Close one end of a camera head's tilt drive and carry the head's idle side on the same axis.

- Datum: z = 0 is the housing's end face, with z outward along the tilt axis.
- Housing: 50 mm square with a Ø44 bore; four M2.5 threads at x, y = ±19.5. Its +x wall has a notch for the cables, 7 mm wide and 5 mm deep from the end face.
- Bearing 6801 (12 × 21 × 5): its inner ring lies from z = 6 to 11.
- The swinging cheek that holds the bearing starts at z = 5. It has a Ø18.5 opening round the axis.
- Two cables, 2.4 and 1.4 mm thick, come in along the axis through a sleeve of Ø8 outside. They leave toward +x with a third of 4 mm.
- Load: half of a 1 kg head, times five for bumps: 25 N.
- Outdoors, dust. Quantity: 3 a year.

Lid and axle are one piece, so the bearing is located straight from the housing's bore. I mill it from 6061 plate in two set-ups.

The lid is 4 mm thick, enough to sink the M2.5 heads. A spigot 1.5 mm deep, with 0.03 mm of radial clearance in the Ø44 bore, centres the axle.

The axle has a Ø14.4 shoulder up to z = 6, which passes through the cheek's opening and stops the inner ring. The seat is 12.006 mm, a light press. The Ø8 bore for the cable sleeve leaves 2 mm of wall. With 25 N at 2.5 mm from the shoulder, the stress is 25 × 2.5 / 136 = 0.5 MPa, so bearing and cables set the size, not strength.

A slot 7 mm wide, open to the +x edge, takes the cables out sideways, together with the housing's notch.

Left open, the slot would let dust in through 7 × 8 mm of the housing's bore round the cables. Once they lie in place, and before the cheek goes on, I fill slot and notch with neutral-cure silicone paste, no higher than the lid's face, because the cheek swings 1 mm above it. The axle's bore stays free of it, so that the cables can twist there as the head tilts.

CAD program (CadQuery, mm):

```python
"""Tilt lid. With the hollow axle on which the right cheek idles."""

import cadquery as cq

CASE = 50
CASE_CORNER = 6
LID = 4
LID_SCREW = 19.5
ON_SHAFT = 0.006  # inner rings sit k5
ROOM_D = 44
CLEAR = {2: 2.4, 2.5: 2.9, 3: 3.4, 4: 4.5}

# A lid lies on z = 0, with its spigot in the housing below.
# One that lies on its +x side has sharp corners there.
lid = (
    cq.Workplane("XY")
    .box(CASE, CASE, LID, centered=(True, True, False))
    .edges("|Z and <X")
    .fillet(CASE_CORNER)
    .faces("<Z")
    .workplane(origin=(0, 0, 0))
    .circle(ROOM_D / 2 - 0.03)
    .extrude(1.5)
    .faces("<Z")
    .edges()
    .chamfer(0.4)
)

# For ISO 10642.
lid = (
    lid.faces(">Z")
    .workplane(origin=(0, 0, 0))
    .rarray(2 * LID_SCREW, 2 * LID_SCREW, 2, 2)
    .cskHole(CLEAR[2.5], 2 * 1.12 * 2.5, 90)
)

lid = (
    lid.faces(">Z")
    .workplane(origin=(0, 0, 0))
    .circle(7.2)
    .extrude(2)
    .faces(">Z")
    .workplane(origin=(0, 0, 0))
    .circle(6 + ON_SHAFT / 2)
    .extrude(5)
    .faces(">Z")
    .edges()
    .chamfer(0.4)
    .faces(">Z")
    .workplane(origin=(0, 0, 0))
    .hole(8)
)

# the cables' way out, filled with silicone once they lie in it
lid = (
    lid.faces("<Z")
    .workplane(origin=(CASE / 2, 0, 0))
    .slot2D(22, 7)
    .cutThruAll()
)

result = lid
```
